An outer-rotor motor needs a disc to join its magnet-carrying rim to its shaft; 1,200 a year. The datum is the rear face of the shaft's front bearing, whose inner ring the disc must touch. The steel rim has a 64.40 mm bore, 67 mm outside, and ends 0.5 mm in front of the datum. Its 26 magnets, 6 mm wide and 1.1 mm thick, end 4.1 mm in front and need even spacing and a stop. The stator core inside them is 61.5 mm across and ends 4.2 mm in front, its coils reach to 2.2 mm in front, and a separately turning 20 mm hub comes level with the datum. Behind, a fixed flange begins at 1 mm outside 48.5 mm diameter, and a brake with a 28 mm mouth at 3 mm. A brake hub starts 5 mm behind, with a recess 8 mm wide and 2.2 mm deep. The shaft is 4.006 mm with a flat 1.6 mm from its axis. Peak torque is 1.32 N m at 800 rpm, and the disc must not slip or rock.

The gaps in front and behind set the section, so the disc is a thin dished web turned from 7075. It is 1.5 mm thick near the rim and rises toward the middle, where the opening in the fixed flange gives room. Six arms, each 5 mm wide, remain between milled windows, which lowers the inertia.

A 64.46 mm spigot presses 4.5 mm into the rim. Its front edge has 26 notches, 6.1 mm wide and 0.9 mm deep, which space the magnets and stop them endways without a separate jig.

At the centre a 5.6 mm boss touches the bearing's inner ring, while the dish round it clears the turning hub by 0.5 mm. A bore with a flat, broached to 3.98 mm, presses on the shaft and fixes the angle. A 7.6 mm neck reaches 2 mm into the brake hub's recess, so the bore grips 7 mm of shaft where 5 mm would otherwise fit, and the disc rocks less.

The part in build123d (millimetres):

```python
"""Rotor plate. z = 0 is the spigot's front edge, 5 mm in front of the bearing's rear face, and z runs to the rear."""

from build123d import *

EDGE = 0.3  # edge break and lead-in
TIGHT = 0.06
PIN_TIGHT = 0.02
CORNER = 2.6
FRONT_BORE, FRONT_D, FRONT_W = FRONT_BEARING = (4, 9, 4)  # 684
FLAT_AT = 1.6
RIM_D = 67
RIM_BORE = 64.4
POLES = 26
PLATE_SPIGOT, PLATE_LIP_D, PLATE_FACE, PLATE_BACK, PLATE_CROWN, STUB_END = 4.5, 62.5, 4, 5.5, 7.5, 10
PLATE_CONE_D, PLATE_DISH_D, PLATE_DISH, PLATE_BOSS_D, PLATE_BOSS, STUB_D = 48, 22, 5.5, 5.6, 0.5, 9
PLATE_RELIEF_D = 21.5  # round the boss, clear of the turning 20 mm hub
NECK_D = 7.6
NECK_L = 2
PLATE_L = STUB_END + NECK_L
COMB_W, COMB_DEPTH = 6.1, 0.9  # notches in the plate's lip, which space the magnets and stop them
ARMS, ARM_W, ARM_FROM, ARM_TO = 6, 5, 13, 28
PLATE_PROFILE = (
    [(RIM_BORE + TIGHT, 0, EDGE), (RIM_BORE + TIGHT, PLATE_SPIGOT), (RIM_D, PLATE_SPIGOT), (RIM_D, PLATE_BACK, 0.6), (PLATE_CONE_D, PLATE_BACK),
     (PLATE_DISH_D, PLATE_CROWN), (STUB_D, PLATE_CROWN), (STUB_D, STUB_END, 0.1), (NECK_D, STUB_END), (NECK_D, PLATE_L, EDGE)],
    [(PLATE_LIP_D, 0), (PLATE_LIP_D, PLATE_FACE), (PLATE_DISH_D, PLATE_FACE), (PLATE_DISH_D, PLATE_DISH - PLATE_BOSS), (0, PLATE_DISH - PLATE_BOSS), (0, PLATE_L)])


def chamfered(profile):
    """A profile's outside and inside as (radius, z) points, with the chamfers cut."""
    outside, inside = profile
    loop = [(Vector(c[0] / 2, c[1]), c[2] if len(c) > 2 else 0) for c in outside + inside[::-1]]
    corners = []
    for k, (corner, size) in enumerate(loop):
        neighbours = (loop[k - 1][0], loop[(k + 1) % len(loop)][0])
        points = [corner + (n - corner).normalized() * size for n in neighbours] if size else [corner]
        corners.append([(p.X, p.Y) for p in points])
    return sum(corners[:len(outside)], []), sum(corners[len(outside):], [])[::-1]


def half_section(profile):
    outside, inside = chamfered(profile)
    with BuildSketch(Plane.XZ) as section:
        Polygon(*outside, *inside[::-1], align=None)
    return section.sketch


def annulus(bore, diameter, z=0):
    with BuildSketch(Plane.XY.offset(z)) as ring:
        Circle(diameter / 2)
        Circle(bore / 2, mode=Mode.SUBTRACT)
    return ring.sketch


def flatted_hole(tight):
    """A press fit on the shaft, at its flat too."""
    with BuildSketch() as hole:
        Circle((FRONT_BORE - tight) / 2)
        with Locations((0, FLAT_AT - tight / 2)):
            Rectangle(FRONT_BORE, 1, align=(Align.CENTER, Align.MIN), mode=Mode.SUBTRACT)
    return hole.sketch


def rotor_windows():
    with BuildSketch() as windows:
        add(annulus(2 * ARM_FROM, 2 * ARM_TO))
        with PolarLocations(ARM_TO / 2, ARMS):
            Rectangle(ARM_TO + ARM_W, ARM_W, mode=Mode.SUBTRACT)
        fillet(windows.vertices(), CORNER)
    return windows.sketch


def magnet_comb():
    with BuildSketch() as comb:
        with PolarLocations(RIM_BORE / 2, POLES):
            RectangleRounded(2 * COMB_W, COMB_W, CORNER)
    return comb.sketch


with BuildPart() as plate:
    revolve(half_section(PLATE_PROFILE), Axis.Z)
    extrude(annulus(PLATE_BOSS_D, PLATE_RELIEF_D), PLATE_DISH, mode=Mode.SUBTRACT)  # leaves a boss for the bearing's inner ring
    extrude(rotor_windows(), PLATE_L, mode=Mode.SUBTRACT)
    extrude(magnet_comb(), COMB_DEPTH, mode=Mode.SUBTRACT)
    extrude(flatted_hole(PIN_TIGHT), PLATE_L, mode=Mode.SUBTRACT)

result = plate.part
```
